An M6 button-head screw, head 10.5 mm across and 3.3 mm high, holds a clamp's steel arm on its tapered shaft. Tightened to 10 N m, it pulls with about 8.3 kN. Design the washer that goes under its head.

The washer drops into a round seat in the arm, 18 mm across and 2.5 mm deep, with a 6.6 mm hole through the middle. It should spread the pull over the seat, which sees the arm taken off and refitted, and keep the head low, since the screw is the highest point of the clamp. Weld spatter and shop air surround it. 2,000 a year.

The head alone would press on the seat with 8,300 N / 52 mm² = 159 MPa. A washer floor of 1.5 mm spreads that to a ring about 13.5 mm across and halves it, to some 76 MPa.

The washer is 17.8 mm across, 0.1 mm clear all round, and 2.5 mm thick, so its rim lies flush with the arm. A cup 12 mm wide and 1 mm deep takes the head and lowers it by 1 mm; it then stands 2.3 mm proud. The 12 mm leaves 0.75 mm round the head.

It is a plain round part, so it is turned from C45 bar in one chucking, with 0.5 mm chamfers on the top edges, and blackened against rust.

The model, in FreeCAD:

```python
"""Seat washer."""

import FreeCAD as App
import Part
from FreeCAD import Vector

LEAD_IN = 0.5
SEAT_DEEP = 2.5
ARM_HOLE = 6.6
WASHER_D = 17.8
WASHER_CUP_D = 12
WASHER_FLOOR = 1.5

washer = Part.makeCylinder(WASHER_D / 2, SEAT_DEEP)
washer = washer.cut(Part.makeCylinder(ARM_HOLE / 2, SEAT_DEEP))
washer = washer.cut(
    Part.makeCylinder(WASHER_CUP_D / 2, SEAT_DEEP - WASHER_FLOOR, Vector(0, 0, WASHER_FLOOR))
)
top_edges = [e for e in washer.Edges if e.BoundBox.ZMin > SEAT_DEEP - 0.01]
washer = washer.makeChamfer(LEAD_IN, top_edges)

result = washer
Part.show(result)
```
